To load paper, staff draw a ticket printer backward on a drawer slide. This part joins printer and slide. Datum: the slide's middle, y backward.

Neighbours:
- The slide's runner, 33 mm wide, with M4 threads at y −32 and +32 on the centre line.
- The printer: flat underside 116 wide and 64 deep, held by four M4 screws from above at x ±51, y −20 and +30. Its case runs on past that base, from y −91 to +47; the paper bay begins at −41.
- Two mast tubes, whose inner faces stand at x ±62.5. The part passes between them over 135 mm of travel.

Load: printer and full roll, 1 kg. Below, beside the slide, 12 mm are free. The printer comes off for repair, from above only. 120 needed yearly.

The printer needs a flat bed on a narrow runner, with every screw reached from above. A laser-cut plate of 5052 aluminium does that without a bend.

It is 116 mm wide, like the printer, which leaves 4.5 mm to each mast tube. Its length of 132 mm supports the whole paper bay and half of the case ahead of it.

The two screws into the runner lie under the printer, so they are countersunk. An M4 head needs a 9 mm cone, 2.25 mm deep over a 4.5 mm hole; a 3 mm plate holds it and still leaves a land beneath.

The printer's screws go into four self-clinching M4 nuts, pressed in from below through 5.4 mm holes. They sit at x ±51, well outside the slide, and hang down only 2 mm. Nobody has to hold a nut during a repair.

Strength is no issue: half the weight, 5 N, on 35 mm of overhang gives about 1 MPa. Corners are rounded to 6 mm for the hands that load paper. The laser leaves the edges sharp, and the rear one stands 19 mm out behind the printer, where those hands reach. A 0.5 mm chamfer therefore breaks them all round, top and bottom.

The part in FreeCAD (millimetres):

```python
"""Printer sled. Rides on the slide, between the mast tubes. The origin lies on its underside, 75 mm behind the slide's middle; y runs backward."""

import FreeCAD as App
import Part
from FreeCAD import Vector

CLEAR = {3: 3.4, 4: 4.5, 5: 5.5, 6: 6.6, 8: 9}  # clearance holes, ISO 273 medium
SUNK_M4 = 9  # countersink for ISO 10642
CLINCH_HOLE = 5.4


def corners(x, y, at=(0, 0)):
    """Four places at plus and minus x and y about a middle."""
    return [(at[0] + a * x, at[1] + b * y) for b in (-1, 1) for a in (1, -1)]


PRINTER_HOLES = corners(51, 25, (0, -70))
SLIDE_Y = -75
SLED_HOLES = [(0, SLIDE_Y + y) for y in (-32, 32)]
SLED = (116, 132)
SLED_THICK = 3
SLED_CHAMFER = 0.5  # breaks the rim, which hands reach behind the printer


def sled_blank():
    blank = Part.makeBox(*SLED, SLED_THICK, Vector(-SLED[0] / 2, SLIDE_Y - SLED[1] / 2, 0))
    upright = [e for e in blank.Edges if abs(e.CenterOfMass.z - SLED_THICK / 2) < 0.01]
    return blank.makeFillet(6, upright)


sled = sled_blank()
rims = [e for e in sled.Edges if abs(e.CenterOfMass.z - SLED_THICK / 2) > 1]
sled = sled.makeChamfer(SLED_CHAMFER, rims)

for x, y in PRINTER_HOLES:
    sled = sled.cut(Part.makeCylinder(CLINCH_HOLE / 2, SLED_THICK, Vector(x, y, 0)))

sink_depth = (SUNK_M4 - CLEAR[4]) / 2  # 90 degree countersink
for x, y in SLED_HOLES:
    sled = sled.cut(Part.makeCylinder(CLEAR[4] / 2, SLED_THICK, Vector(x, y, 0)))
    sled = sled.cut(Part.makeCone(CLEAR[4] / 2, SUNK_M4 / 2, sink_depth, Vector(x, y, SLED_THICK - sink_depth)))

result = sled
Part.show(result)
```
